Pallets ride on two parallel belts and need something between them to keep them straight. x is measured along the lane from the cell's centre, y from the lane's middle, z from the floor.

- Each pallet has a keel 50 mm wide, whose lower edge is at z = 886 mm. It travels between x = 515 and 2,240 mm.
- Four steel crossplates, 6 mm thick, starting at x = 300, 950, 1,600 and 2,252 mm, have notches 55.8 mm wide down to z = 878 mm; the guide is welded into them.
- Stop plates, 51.2 mm wide, will be welded inside the guide and take about 90 N from the keel.
- The belts run at z = 902 mm, and belt guides stand from y = 38 mm outward.
- Side play of the keel: about 0.5 mm.
- Four per machine, 80 a year.

What the keel needs is two straight walls and a floor to weld the stops to, so the guide is a U channel, folded from 2 mm DC01 sheet. Guide rollers would give less drag, but the side forces are small and rollers need adjusting.

Inside it is 51.2 mm wide, which gives the 50 mm keel 0.6 mm on each side. Outside it is 55.2 mm and drops into the notches with 0.3 mm a side for welding. The floor's upper face is at z = 880 mm, 6 mm below the keel, so dirt can lie there without lifting a pallet. The walls end at 899 mm: the keel stands 13 mm deep between them, and they remain 3 mm below the belts' surface.

The channel is 1,992 mm long and runs past the outer crossplates at both ends, so each of the four can be welded on both faces.

CAD program (CadQuery, mm):

```python
"""Guide channel."""

import cadquery as cq

SKIN = 2
BED_TOP = 899
BULKHEADS = (300, 950, 1600, 2252)
GUIDE_FLOOR = 878
KEEL_SIDE = 50
KEEL_PLAY = 0.6
GUIDE_HALF = KEEL_SIDE / 2 + KEEL_PLAY + SKIN

start, end = BULKHEADS[0] - 10, BULKHEADS[-1] + 30
radius = 1.25 * SKIN

result = (
    cq.Workplane("XY", origin=((start + end) / 2, 0, GUIDE_FLOOR))
    .box(end - start, 2 * GUIDE_HALF, BED_TOP - GUIDE_FLOOR, centered=(True, True, False))
    .edges("|X and <Z")
    .fillet(radius + SKIN)
    .faces("<X or >X or >Z")
    .shell(-SKIN)
)
```
